Background: a dryer timer's motor turns a small wheel at the back of the case, and this part carries that rotation forward to the large cam wheel. Heights are in mm from the cover plate's underside, negative into the case.

Requirements:
- Cam wheel: 66 teeth, module 0.8, profile shift −0.3, 31.2 away, teeth from −6.6 to −3.6. Reduction 5.5. Up to 6.8 N at the teeth.
- Cover plate: 0.8 thick, with a 4.2 hole as upper bearing. End play under the plate 0.5.
- Small wheel: socket 3.65 diameter with two flats 2.35 apart, from −25.3 down to −30.3. It holds the lower end upright and turns it, without noticeable lost motion; the parts plug together along the axis.
- Flame class V-0, dry running against polyester, no side-moving mould parts.
- 300,000 a year.

The reduction asks for 12 teeth, which a 20 degree cutter form would undercut. A profile shift of +0.3 avoids that. The teeth are 6.8 mm long and overlap the cam wheel's 3 mm on both sides, so end play never takes them out of mesh.

Teeth and arbor are one moulding in unfilled nylon, PA6 V0, which runs against the polyester wheel. The toothed part is cored from below and hangs on the arbor by a 1.5 mm web, so there is no thick lump in the middle.

The arbor grows from 3.6 mm in the socket to 4 mm at the plate, which gives the mould its draft. Two flats, 2.3 mm apart, key it with 0.05 mm of play, and a chamfer leads it in. The upper journal passes the plate and ends 0.5 mm above it, so the whole thickness of the sheet bears.

The part in FreeCAD (millimetres):

```python
"""Transfer pinion. Heights count up from the back of the case; the cover plate's underside is at z = 30.5."""

from math import acos, cos, degrees, radians, sin, tan
import FreeCAD as App
import Part
from FreeCAD import Vector

CASE_H = 30.5
WALL = 2
PIN_DRAFT = 0.5
PLAY = 0.2
END_PLAY = 0.5
LEAD_IN = 0.5  # on journals and keys
PLATE_T = 0.8
PLATE_TOP = CASE_H + PLATE_T
COARSE = 0.8
SHIFT = 0.3
BACKLASH = 0.15
PINION_TEETH = 12
WEB = 1.5
TRANSFER_W = 3
PINION_W = 6.8
ARBOR_D = 4
ARBOR_KEY_D = 3.6
ARBOR_FLATS = 2.3
ARBOR_OUT = 0.5
TRANSFER_Z = WALL + PLAY


def polar(length, angle):
    return Vector(length * cos(radians(angle)), length * sin(radians(angle)), 0)


def gear(module, teeth, shift):
    """Involute teeth of 20 degrees; the first points along x."""
    pitch, pressure = module * teeth / 2, radians(20)
    base, root, tip = pitch * cos(pressure), pitch + module * (shift - 1.25), pitch + module * (shift + 1)

    def flank(r, side, n):
        roll = acos(min(1, base / r))
        half = 90 / teeth + degrees((2 * shift * tan(pressure) - BACKLASH / 2) / teeth + tan(pressure) - pressure - tan(roll) + roll)
        return polar(r, 360 * n / teeth + side * half)

    low = max(root, base)
    middle = (low + tip) / 2
    outline = []
    for n in range(teeth):
        if root < base:
            outline.append(Part.LineSegment(flank(root, -1, n), flank(base, -1, n)))
        outline += [
            Part.Arc(flank(low, -1, n), flank(middle, -1, n), flank(tip, -1, n)),
            Part.Arc(flank(tip, -1, n), polar(tip, 360 * n / teeth), flank(tip, 1, n)),
            Part.Arc(flank(tip, 1, n), flank(middle, 1, n), flank(low, 1, n)),
        ]
        if root < base:
            outline.append(Part.LineSegment(flank(base, 1, n), flank(root, 1, n)))
        outline.append(Part.Arc(flank(root, 1, n), polar(root, 360 * (n + 0.5) / teeth), flank(root, -1, n + 1)))
    return Part.Face(Part.Wire([curve.toShape() for curve in outline]))


# Its upper journal ends just proud of the plate
top, key_top = CASE_H - END_PLAY, TRANSFER_Z + TRANSFER_W
arbor_top = PLATE_TOP + ARBOR_OUT

pinion_base = Vector(0, 0, top - PINION_W)
toothed = gear(COARSE, PINION_TEETH, SHIFT).translated(pinion_base).extrude(Vector(0, 0, PINION_W))
recess_r, recess_h = ARBOR_D / 2 + 1.1, PINION_W - WEB
recess = Part.makeCone(recess_r, recess_r - recess_h * tan(radians(PIN_DRAFT)), recess_h, pinion_base)

flats = Part.makeBox(ARBOR_FLATS, ARBOR_D, key_top, Vector(-ARBOR_FLATS / 2, -ARBOR_D / 2, 0))
key = Part.makeCylinder(ARBOR_KEY_D / 2, key_top - PLAY, Vector(0, 0, PLAY)).common(flats)
key_end = min(key.Faces, key=lambda face: face.CenterOfMass.z)
key = key.makeChamfer(LEAD_IN, key_end.Edges)

shaft = Part.makeCone(ARBOR_KEY_D / 2, ARBOR_D / 2, top - key_top, Vector(0, 0, key_top))

journal = Part.makeCylinder(ARBOR_D / 2, arbor_top - top, Vector(0, 0, top))
journal_rim = max(journal.Edges, key=lambda edge: edge.CenterOfMass.z)
journal = journal.makeFillet(LEAD_IN, [journal_rim])

result = toothed.cut(recess).multiFuse([key, shaft, journal]).removeSplitter()
Part.show(result)
```
